A rotary stage's spindle runs in two preloaded ball bearings, and this nut clamps their inner rings from below against the spindle's flange. Take the lower bearing's underside as datum: the inner ring there is 30 mm in bore and 36 mm outside, the fixed outer ring begins at 41 mm, and the spindle, of brass, has an M30 x 1 thread. A 43 mm bore surrounds the first 2 mm below the datum and a 58 mm bore the rest, and a gear wheel, fitted later, lies 6.5 mm below the datum. It is tightened from below, and must then be locked through an opening at the front that is clear from 2 to 16.5 mm below the datum. The 147 N payload presses on the flange, so the nut bears only the clamping force, but it must not loosen as the table reverses. 400 a year.

The nut must press squarely, because a tilted face would bend the inner rings. It is turned from C45 steel with clamping face and thread cut in one chucking, then blackened.

A nose 36 mm across and 0.5 mm high touches the inner ring alone and holds the 40 mm body off the balls' cage. The nut is 6 mm high, which leaves 0.5 mm to the wheel, and 1.5 mm all round in the 43 mm bore.

Four holes, 2.5 mm wide and 3 mm deep, take a pin spanner from below, so no flats are needed. One radial M3 hole, 3.5 mm below the bearing, faces the front opening. Its brass-tipped screw grips the spindle's thread, and at 4 mm long it stays 1 mm inside the rim. The spindle is no harder than the tip, so the screw can dent the thread's crests: tighten it only once the preload is set, and slacken it before the nut is turned again. The screw's upper edge is level with the opening's, 2 mm below the bearing, so start it in the nut before the nut goes up; then only its 1.5 mm key has to pass.

The model, in OpenSCAD:

```openscad
// Preload nut; z = 0 on its lower face, 6 mm below the bearing, and z points up.

$fn = 96;

EDGE = 0.3;  // broken edge
BEARING_BORE = 30;
BEARING_INNER_D = 36;
CAP_SCREW_ANGLES = [45, 135, 225, 315];
NUT_D = 40;
NUT_H = 6;
NUT_NOSE = 0.5;
NUT_LOCK_D = 3;
NUT_LOCK_Z = 2.5;
NUT_PIN_D = 2.5;  // for a pin spanner
NUT_PIN_DEPTH = 3;
eps = 0.01;

NUT_SECTION = [
    [BEARING_BORE / 2, 0],
    [NUT_D / 2 - EDGE, 0],
    [NUT_D / 2, EDGE],
    [NUT_D / 2, NUT_H - NUT_NOSE - EDGE],
    [NUT_D / 2 - EDGE, NUT_H - NUT_NOSE],
    [BEARING_INNER_D / 2, NUT_H - NUT_NOSE],
    [BEARING_INNER_D / 2, NUT_H],
    [BEARING_BORE / 2, NUT_H]
];

// A flat-bottomed hole up from z = 0.
module sink(diameter, depth) {
    translate([0, 0, -eps])
        cylinder(d = diameter, h = depth + eps);
}

module nut() {
    difference() {
        rotate_extrude()
            polygon(NUT_SECTION);

        for (a = CAP_SCREW_ANGLES)
            rotate([0, 0, a])
                translate([(NUT_D + BEARING_BORE) / 4, 0, 0])
                    sink(NUT_PIN_D, NUT_PIN_DEPTH);

        translate([0, -NUT_D / 2, NUT_LOCK_Z])
            rotate([-90, 0, 0])
                sink(NUT_LOCK_D, NUT_D / 2);
    }
}

nut();
```
